This pulley drives the ball screw nut that lifts a robot's tool shaft. The nut points downward; take its lower end face as z = 0, up positive.

Nut end: Ø32, six M3 threads on Ø25 that take 6.5 mm, 16 mm shaft through the middle. Above, a fixed ring has its underside at z = +1.5 and a bore of Ø40 round the nut. Below, another pulley turns up to z = −13.

Belt: 3GT, 9 mm wide, 81 teeth, running at z = −9.5 to −0.5, to a plain 36-tooth pulley without flanges 61.4 mm away. The pull reaches 56 N and the speed about 4,100 rpm. The belt is laid on at the bench, before nut and pulley go into the arm together.

We build 4,000 robots a year, one pulley in each.

With 36 teeth opposite, an 81-tooth belt and 61.4 mm between axes, this pulley gets 44 teeth. It is turned from toothed 6061 bar.

The motor's pulley has no flanges, so this one must keep the belt in line. It has a seat at each end for a staked flange, 45 mm outside. Two are possible because the belt goes on at the bench.

Height is tight. The toothed body with both flanges is 12 mm long, from −11 to +1: 2 mm above the lower pulley and 0.5 mm under the fixed ring. Only a neck of Ø36.5 goes higher, into the ring's 40 mm bore. It lengthens the pilot on the nut's end to 3 mm, which keeps the pulley true at 4,100 rpm.

Six screws come from below, with heads sunk 3.5 mm so that none stands out toward the other pulley. The torque is only 56 N × 21 mm = 1.2 N m.

The part in CadQuery (millimetres):

```python
"""Screw pulley; z = 0 is its lower end, 11 mm below the nut's end face.

It is drawn as staked: both flange seats are turned plain to 38 mm, and their edges are swaged out once the flanges are on.
"""

import math
import cadquery as cq

CLEARANCE = {3: 3.4, 4: 4.5, 8: 9}
LEAD_IN = 0.4

SHAFT_D = 16
NUT_END = 32
PULLEY_SCREWS = 6
PULLEY_CIRCLE = 25
BELT_PITCH = 3
PITCH_LINE = 0.38
TOOTH_DEPTH, TOOTH_NOSE_R, TOOTH_FLANK_R, TOOTH_ROOT_R, TOOTH_PLAY = 1.14, 0.85, 1.52, 0.25, 0.03  # the 3GT tooth, and its play in a pulley's groove

TEETH = 44
BELT_WIDTH = 9
RIM_T = 1
RIM_CHAMFER = 0.35
SCREW_RIM = (38, 45)
NUT_PILOT = 3

pitch_r = TEETH * BELT_PITCH / math.tau
tip_r = round(pitch_r - PITCH_LINE, 2)

PULLEY_BORE, PULLEY_GRIP, PULLEY_NECK, NUT_SUNK = SHAFT_D + 1, 7.5, 36.5, 1  # the neck carries the pilot on the nut's end
LIFT_TOP = BELT_WIDTH + 1 + 2 * RIM_T
NECK_LENGTH = NUT_PILOT - NUT_SUNK


def pulley_bar(length):
    """A length of 3GT pulley bar: each groove is a round bottom between two flank arcs, rounded over into the lands."""
    nose, flank, sunk = TOOTH_NOSE_R + TOOTH_PLAY, TOOTH_FLANK_R + TOOTH_PLAY, TOOTH_DEPTH - TOOTH_NOSE_R
    aside = math.sqrt((flank - nose) ** 2 - sunk**2)
    turn = math.atan2(sunk, aside)
    mouth = flank - aside
    mid_x, mid_y = -flank * math.sin(turn / 2), flank * math.cos(turn / 2) - aside
    join_x, join_y = -sunk - nose * math.sin(turn), nose * math.cos(turn)
    groove = (
        cq.Workplane("XY")
        .moveTo(1, -mouth)
        .lineTo(0, -mouth)
        .threePointArc((mid_x, -mid_y), (join_x, -join_y))
        .threePointArc((-sunk - nose, 0), (join_x, join_y))
        .threePointArc((mid_x, mid_y), (0, mouth))
        .lineTo(1, mouth)
        .close()
        .extrude(length)
        .val()
    )
    grooves = cq.Workplane("XY").polarArray(tip_r, 0, 360, TEETH).eachpoint(lambda loc: groove.moved(loc), True)
    return (
        cq.Workplane("XY")
        .circle(tip_r)
        .extrude(length)
        .cut(grooves)
        .edges("|Z")
        .filter(lambda e: math.hypot(e.Center().x, e.Center().y) > tip_r - 0.01)
        .fillet(TOOTH_ROOT_R)
    )


# The flange seats with their swaged edges, and the neck
r = SCREW_RIM[0] / 2
core = (
    cq.Workplane("XZ")
    .polyline([
        (0, 0),
        (r + RIM_CHAMFER, 0),
        (r, RIM_CHAMFER),
        (r, LIFT_TOP - RIM_CHAMFER),
        (r + RIM_CHAMFER, LIFT_TOP),
        (PULLEY_NECK / 2, LIFT_TOP),
        (PULLEY_NECK / 2, LIFT_TOP + NECK_LENGTH),
        (0, LIFT_TOP + NECK_LENGTH),
    ])
    .close()
    .revolve(360, (0, 0, 0), (0, 1, 0))
)

# The seat of the nut, and the bore
nut_seat = cq.Workplane("XY", origin=(0, 0, LIFT_TOP - NUT_SUNK)).circle(NUT_END / 2).extrude(NUT_PILOT + 1)
bore = cq.Workplane("XY", origin=(0, 0, -1)).circle(PULLEY_BORE / 2).extrude(LIFT_TOP + 1)

result = (
    core.union(pulley_bar(BELT_WIDTH + 1).translate((0, 0, RIM_T)))
    .cut(nut_seat)
    .cut(bore)
    .faces(">Z").edges().chamfer(LEAD_IN)
    .faces("<Z").edges(cq.selectors.RadiusNthSelector(0)).chamfer(LEAD_IN)
    .faces("<Z").workplane(origin=(0, 0, 0))
    .polarArray(PULLEY_CIRCLE / 2, 0, 360, PULLEY_SCREWS)
    .cboreHole(CLEARANCE[3], 6, LIFT_TOP - NUT_SUNK - PULLEY_GRIP)
)
```
